Datum: middle of the pin, x along it.

- The pin joins a notcher's ram to its drive roller and carries the screws that end the stroke.
- Roller: two 20 mm bushes centred at x ±11; they need oil between them.
- Ram: 20 mm seats from x 24 to 32 on each side. An M6 set screw enters from the front at x -31.5, and oil comes in from the front at x 28.
- Two vertical M8 stroke screws at x ±58, each locked by a 13 mm nut on top of the pin.
- Worst load: at the end of the stroke the roller pushes down with 33 kN and the stroke screws hold up the ends.
- It is slid in from the side.
- Yearly number: 1,000.

Bending on the stroke screws decides the steel. Each end carries 16.5 kN at 47 mm from the nearer bush, or 776 N m. On 20 mm that is about 1,000 MPa. 42CrMo4 hardened to 40 HRC yields near 1,100 MPa, so the margin is thin and the pin will flex visibly.

The pin is 156 mm long, which leaves full metal beyond the M8 holes. It is turned to length, milled and tapped while soft, then hardened and ground to 19.96 mm for a sliding fit.

A 10 mm wide flat takes the set screw, so a burr cannot lock the pin in its bore. Flats 17 mm wide on top seat the lock nuts. A groove 1 mm deep along the front leads oil from x 28 to the space between the bushes. It lies at mid-height, where bending stresses the steel least.

The part in OpenSCAD (millimetres):

```openscad
// Roller pin.

$fn = 96;

SIDES = [-1, 1];
OIL_BALL = 9.525;
OIL_DEPTH = 1;
FORK_HALF = 24.2;
BORE = 20;
PLAY = 0.04;  // of the pin in its bores
PIN_L = 156;
PIN_CHAMFER = 1;
PIN_SCREW_X = -31.5;
STOP_X = 58;
// off the axis, and wide
FLAT = 9;
FLAT_W = 10;
NUT_SEAT = 8;
NUT_SEAT_W = 17;
NUT_HOLE = 8;
LUG_SEAT = 8;
PIN_OIL_X = FORK_HALF + LUG_SEAT / 2;

// Along Z, chamfered at both ends.
module chamfered_rod(r, length, c) {
    rotate_extrude()
        polygon([
            [0, -length / 2],
            [r - c, -length / 2],
            [r, -length / 2 + c],
            [r, length / 2 - c],
            [r - c, length / 2],
            [0, length / 2]
        ]);
}

// Up from the origin, in a face that looks toward -Y.
module oil_groove(length) {
    translate([0, OIL_DEPTH - OIL_BALL / 2, 0])
        rotate_extrude()
            intersection() {
                hull()
                    for (y = [0, length])
                        translate([0, y]) circle(d = OIL_BALL);
                translate([0, -OIL_BALL]) square([OIL_BALL, length + 2 * OIL_BALL]);
            }
}

module pin() {
    difference() {
        rotate([0, 90, 0])
            chamfered_rod((BORE - PLAY) / 2, PIN_L, PIN_CHAMFER);

        // flat for the set screw
        translate([PIN_SCREW_X, -FLAT - BORE / 2, 0])
            cube([FLAT_W, BORE, BORE], center = true);

        // from the oil hole in the ram to the room between the bushes
        translate([0, (PLAY - BORE) / 2, 0])
            rotate([0, 90, 0])
                oil_groove(PIN_OIL_X);

        // seats for the lock nuts
        for (s = SIDES)
            translate([s * STOP_X, 0, 0]) {
                translate([-NUT_SEAT_W / 2, -BORE / 2, NUT_SEAT])
                    cube([NUT_SEAT_W, BORE, BORE]);
                cylinder(d = NUT_HOLE, h = 2 * BORE, center = true);
            }
    }
}

pin();
```
